Beyond its limit sensors an axis only creeps, until a rubber buffer stops it. We need the block that holds this buffer on the side of an aluminium rail housing.

Take the middle one of three M4 threads in the housing's side as datum. The other two are 13 mm to the left and right, and the wall is 5 mm thick. The buffer's axis runs parallel to the wall, 6 mm out from it and 13 mm above the threads. Its seat is 24 mm from the datum, to the left in some places and to the right in others. The buffer is 10 mm in diameter, with an M4 stud 8 mm long. A carriage passes 30 mm above the threads.

The worst push is 900 N along the wall. Expect paint mist and thinner. Yearly: 420, all to one drawing.

The block takes a push along the wall, applied 13 mm above its screws. Acetal is strong enough, resists thinner and needs no finish. It is milled from a sawn block.

Three M4 screws share the 900 N, 300 N each. The offset adds 900 x 13 = 11.7 N m, which the outer two take as 450 N each across their 26 mm. Together that is 541 N on 4 x 7 mm of acetal, or 19 MPa, well below its yield near 65 MPa.

The block is 12 mm thick, which puts the buffer's thread in mid-thickness. Counterbores 5 mm deep bury the screw heads. It is 48 mm long with an M4 thread in both ends, so one piece serves left and right. Its height of 30 mm reaches from 9 mm below the screws to 21 mm above, and stays 9 mm clear of the carriage.

The part in build123d (millimetres):

```python
"""End stop."""

from build123d import *

STOP_L = 48
STOP_T = 12
STOP_PITCH = 13
BUFFER_RISE = 13
METRIC = {3: (0.5, 3.4, 6.5, 5.5, 5.7, 2.5, 5.5, 2.4), 4: (0.7, 4.5, 7.5, 7, 7.6, 3, 7, 3.2), 5: (0.8, 5.5, 9.5, 8.5, 9.5, 4, 8, 4.7),
          6: (1, 6.6, 10.5, 10, 10.5, 5, 10, 5.2), 8: (1.25, 9, 14, 13, 14, 6, 13, 6.8), 10: (1.5, 11, 17, 16, 17.5, 8, 16, 8.4), 16: (2, 17.5)}
X = Vector(1, 0, 0)
Y = Vector(0, 1, 0)
CUT = Mode.SUBTRACT
SIDES = (-1, 1)


def facing(at, way):
    return Plane(at, z_dir=way).location


def boss(points, way, d, length, mode=Mode.ADD):
    with Locations(*[facing(p, way) for p in points]):
        Cylinder(d / 2, length, align=(Align.CENTER, Align.CENTER, Align.MIN), mode=mode)


def drill(points, way, d, depth):
    boss(points, way, d, depth, CUT)


def tap(points, way, m, depth):
    """Blind tapped holes; the core hole goes three pitches deeper."""
    pitch = METRIC[m][0]
    drill(points, way, round(m - pitch, 1), depth + 3 * pitch)
    drill(points, way, m, depth)


def clear(points, way, m, depth, sink=0):
    """Clearance holes, counterbored by sink."""
    drill(points, way, METRIC[m][1], depth)
    if sink:
        drill(points, way, METRIC[m][2], sink)


def pad(plane, length, width, radius, height, mode=Mode.ADD):
    """A rounded rectangle, or a slot where the radius is half the width, extruded from a plane."""
    with BuildSketch(plane) as outline:
        if 2 * radius >= width:
            SlotOverall(length, width)
        else:
            RectangleRounded(length, width, radius)
    extrude(outline.sketch, height, dir=plane.z_dir, mode=mode)


def buffer_seat(end):
    return end * STOP_L / 2, -STOP_T / 2, BUFFER_RISE


with BuildPart() as p:
    pad(Plane((0, 0, 6), X, -Y), STOP_L, 30, 3, STOP_T)
    clear([(k * STOP_PITCH, -STOP_T, 0) for k in (-1, 0, 1)], Y, 4, STOP_T, 5)
    for s in SIDES:
        tap([buffer_seat(s)], X * -s, 4, 10)

result = p.part
```
